This part closes the underside of a coating machine's cabinet and carries its electrical plate. Cooling air enters through it. Positions are x, y from the cabinet's middle.

- It hangs under two frame tubes, 40 wide, centred on x ±215, with M5 threads at y -310, -30 and 250.
- Foot plates of 32 x 40 pass it at x ±215, y -355 and 300.
- Electrical plate: about 7 kg with its devices, on six M4 points at x ±145, y -320, -29 and 262, clear of the floor.
- The plate carries 220 V devices, so the floor is earthed: a strap from the frame ends on an M4 x 10 weld stud on the floor's upper face, at x 130, y 365.
- A fan with a 76 mm opening sucks air out at the rear wall.
- Inner faces of the cabinet: x ±291 and y ±398.5, corner radius 48.5.
- Seam strips and screws reach in to x ±284.5 between y ±303 and ±337.
- The side panels' lower flanges cover the outer 13.5 mm inside those faces.
- 60 a year.

The floor is a large, lightly loaded sheet, so it is laser cut from 1.5 mm DC01, bent and powder coated. Its six plate supports lie only 50 mm inside the frame tubes' edges, and the 7 kg bend it little.

Air enters through 40 slots of 30 x 5 mm, 20 on each side, between frame tube and side panel. Together they open 40 x 145 = 5,800 mm², more than the fan's 4,540 mm², so the inlet throttles it little. They end at x ±275, clear of the panels' flanges.

The slots leave only a narrow strip at the edge. A flange 15 mm high stiffens it along each side. The flanges are 590 mm long and stop 8 mm short of the seam strips; beyond them the pan narrows from 578 to 566 mm to clear the panel screws.

Openings of 44 x 52 mm leave 6 mm round each foot plate. Six holes of 7.1 mm take clinched M4 standoffs.

The program leaves out the earth stud. The M4 x 10 stud must be welded on at x 130, y 365 before coating, and its thread masked; without it the painted floor has no sure earth.

CAD program (CadQuery, mm):

```python
"""Floor pan."""

import cadquery as cq

SIDES = (-1, 1)
CLEARANCE = {2.5: 2.9, 3: 3.4, 4: 4.5, 5: 5.5, 6: 6.6, 8: 9}
RIVET_NUT_THREAD = 5
SKIN, FLANGE = 1.5, 15
FOOT_X = 215
FOOT_YS = (-355, 300)
TUBE = 40
TUBE_R = 4
PAN_W, PAN_L, PAN_R, PAN_OVER_FLANGES, PAN_FLANGE_L = 566, 792, 45, 578, 590
AIR_SLOT, AIR_SLOTS, AIR_SLOT_PITCH, AIR_INLET_X, AIR_INLET_Y = (30, 5), 20, 12, 260, -170


def row(middle, pitch, count):
    return [middle + pitch * (k - (count - 1) / 2) for k in range(count)]


FEET = [(s * FOOT_X, y) for y in FOOT_YS for s in SIDES]
STANDOFF_D = {3: 4.2, 4: 7.1}
GEAR_POSTS = [(s * 145, y) for s in SIDES for y in (-320, -29, 262)]
PAN_SCREWS = [(s * FOOT_X, y) for s in SIDES for y in row(-30, 280, 3)]
AIR_INLETS = [(s * AIR_INLET_X, y) for s in SIDES for y in row(AIR_INLET_Y, AIR_SLOT_PITCH, AIR_SLOTS)]

plate = cq.Workplane("XY").rect(PAN_W, PAN_L).extrude(SKIN).edges("|Z").fillet(PAN_R)

# The flanges turn up along both sides, with an inside radius of one thickness
channel = (
    cq.Workplane("XY")
    .box(PAN_OVER_FLANGES, PAN_FLANGE_L, FLANGE, centered=(True, True, False))
    .edges("|Y and <Z")
    .fillet(2 * SKIN)
)
inside = (
    cq.Workplane("XY", origin=(0, 0, SKIN))
    .box(PAN_OVER_FLANGES - 2 * SKIN, PAN_FLANGE_L + 2, FLANGE, centered=(True, True, False))
    .edges("|Y and <Z")
    .fillet(SKIN)
)

foot_openings = (
    cq.Workplane("XY")
    .pushPoints(FEET)
    .rect(TUBE + 4, TUBE + 12)
    .extrude(SKIN)
    .edges("|Z")
    .fillet(TUBE_R)
)
air_slots = cq.Workplane("XY").pushPoints(AIR_INLETS).slot2D(*AIR_SLOT).extrude(SKIN)
post_holes = cq.Workplane("XY").pushPoints(GEAR_POSTS).circle(STANDOFF_D[4] / 2).extrude(SKIN)
screw_holes = cq.Workplane("XY").pushPoints(PAN_SCREWS).circle(CLEARANCE[RIVET_NUT_THREAD] / 2).extrude(SKIN)

pan = (
    plate.union(channel.cut(inside))
    .cut(foot_openings)
    .cut(air_slots)
    .cut(post_holes)
    .cut(screw_holes)
)

result = pan
```
